- Closes a storage case and keeps a wafer-robot blade in it, visible from outside.
- Datum: centre of the blade's ring, on the tray's top face.
- Tray: acetal, 292 × 117 mm, centred at (98.5, 0).
- Three pads, 7 mm across, at radius 36 mm and 60, 180 and 300°. Their rims stand 0.1 mm above the tray and rise another 0.2 mm when the case is inverted, until the blade's metal meets the lid. Nothing may touch them.
- Pins stand 4 mm above the tray: 3 mm across at (-40.5, 45), 4 mm at (237.5, -45).
- Screws: DIN 965 M4 × 14 at (-40.5, -45) and (237.5, 45), heads flush, 8 mm of thread in the tray.
- Height available: 8 mm. Stored at -10 to 50 °C.
- Yearly need: 200.

Cast acrylic is clear and mills well, so the lid is cut from sheet to the tray's outline. At 6 mm thick, it leaves the 14 mm screws their 8 mm of thread.

The underside is flat and stops the blade by its metal. Over each pad is a relief 10 mm across and 0.8 mm deep. With the blade risen, the rims stand 0.3 mm into it and keep 0.5 mm clear.

The pin holes are 3.4 and 4.4 mm, each with a 0.5 mm lead-in below. The 4 mm pin does not enter the smaller hole, so a lid turned end for end will not go on. The 0.4 mm of play also takes the different growth of acrylic and acetal. The countersunk screws have no such play, so the tray must give a little.

The screw sinks are on the other face, which means turning the lid over once.

The model, in OpenSCAD:

```openscad
// Lid.

$fn = 96;

M4_CLEAR = 4.5;
PAD_CIRCLE_R = 36;
PAD_ANGLES = [60, 180, 300];
CASE_L = 292;
CASE_W = 117;
CASE_X = 98.5;
LID_T = 6;
LEAD_IN = 0.5;
PAD_RELIEF_D = 10;
PAD_RELIEF_DEPTH = 0.8;  // in the lid: the rims stay 0.5 clear whichever way up the case lies
CORNER_X = 139;
CORNER_Y = 45;
SCREW_D = 4;
SCREW_HEAD_H = 2.2;
LID_SINK_D = SCREW_D + 2 * SCREW_HEAD_H;
KEY_PIN_D = 3;
LID_PIN_D = 4;
PIN_PLAY = 0.4;
PADS = [for (a = PAD_ANGLES) PAD_CIRCLE_R * [cos(a), sin(a)]];
SCREWS = [for (side = [-1, 1]) [CASE_X + side * CORNER_X, side * CORNER_Y]];
KEY_PIN_AT = [SCREWS[0][0], -SCREWS[0][1]];
LID_PIN_AT = [SCREWS[1][0], -SCREWS[1][1]];
PINS = [[KEY_PIN_AT, KEY_PIN_D], [LID_PIN_AT, LID_PIN_D]];
eps = 0.01;

module case_plan() {
    translate([CASE_X, 0])
        square([CASE_L, CASE_W], center = true);
}

// Through the lid along +z, with a 90 degree countersink at z = 0
module countersunk_hole(r, sink_r) {
    rotate_extrude()
        polygon([
            [0, -eps],
            [sink_r + eps, -eps],
            [r, sink_r - r],
            [r, LID_T + eps],
            [0, LID_T + eps]
        ]);
}

module lid() {
    difference() {
        linear_extrude(LID_T)
            case_plan();

        for (pad = PADS)
            translate([pad[0], pad[1], -eps])
                cylinder(h = PAD_RELIEF_DEPTH + eps, d = PAD_RELIEF_D);

        for (screw = SCREWS)
            translate([screw[0], screw[1], LID_T])
                mirror([0, 0, 1])
                    countersunk_hole(M4_CLEAR / 2, LID_SINK_D / 2);

        for (pin = PINS) {
            radius = (pin[1] + PIN_PLAY) / 2;
            translate(pin[0])
                countersunk_hole(radius, radius + LEAD_IN);
        }
    }
}

lid();
```
